Purpose: to hold the fixed leaf of a lid's piano hinge under the edge of a thin steel top. Datum: left end of the hinge, on its pin axis; y to the rear, z square to the top.

- Hinge leaf 809 long, rear face at y 2, reaching to z -20.
- Its M4 studs point rearward at x 14.5, 54.5, 284.5, 524.5, 754.5 and 794.5, z -9. Nuts go on from behind, with a spanner from below.
- Top sheet: front edge at y 2, underside at z -0.5, flat for 55 behind that edge.
- Lid 5 kg. A strut near x 14 pushes on the lid with up to 250 N, and the hinge takes the reaction.
- Indoor use, lid opened many times a day.
- 1,200 a year.

The top's bare edge can't take hinge studs, so I hang a face behind it: an angle of 1.52 mm DC01 steel, the full 809 mm long. It is laser cut, folded once, welded under the top and powder coated with it.

The upright leg has its front face at y 2, flush with the edge of the top, and reaches to about z -23. Nearly all of the hinge leaf therefore lies on metal. The other leg runs 22 mm back under the flat part of the top, wide enough for a row of spot welds, and spreads the strut's push into the sheet along its length.

Six 4.5 mm holes take the M4 studs with some room for setting the lid's gaps. The space behind the upright is open from below, so nuts and spanner reach every stud.

CAD program (OpenSCAD, mm):

```openscad
// Hinge rail. The brief's datum, the left end of the pin axis, lies at (36, 482, -1) here.

$fn = 96;

T = 1.52;
MARGIN = 35;
GAP = 1;
LID_X0 = MARGIN + GAP;
LID_X1 = 845;
LID_Y = 480;
MID = (LID_X0 + LID_X1) / 2;
HINGE_Y = LID_Y + 2;
HINGE_STUDS = [for (side = [-1, 1], x = [390, 350, 120]) [MID + side * x, -10]];

// The bend: the inner radius is one thickness
BEND = [HINGE_Y + 2 + 2 * T, -3 * T];

function arc(c, r, from, to, n = $fn / 4) =
    [for (i = [0 : n]) let (a = from + (to - from) * i / n) c + r * [cos(a), sin(a)]];

module profile() {
    polygon(concat(
        [[HINGE_Y + 24, -T]],
        arc(BEND, 2 * T, 90, 180),
        [[HINGE_Y + 2, -24], [HINGE_Y + 2 + T, -24]],
        arc(BEND, T, 180, 90),
        [[HINGE_Y + 24, -2 * T]]
    ));
}

module rail() {
    difference() {
        translate([LID_X0, 0, 0])
            rotate([90, 0, 90])
                linear_extrude(height = LID_X1 - LID_X0)
                    profile();

        for (p = HINGE_STUDS)
            translate([p[0], HINGE_Y, p[1]])
                rotate([-90, 0, 0])
                    cylinder(d = 4.5, h = 5);
    }
}

rail();
```
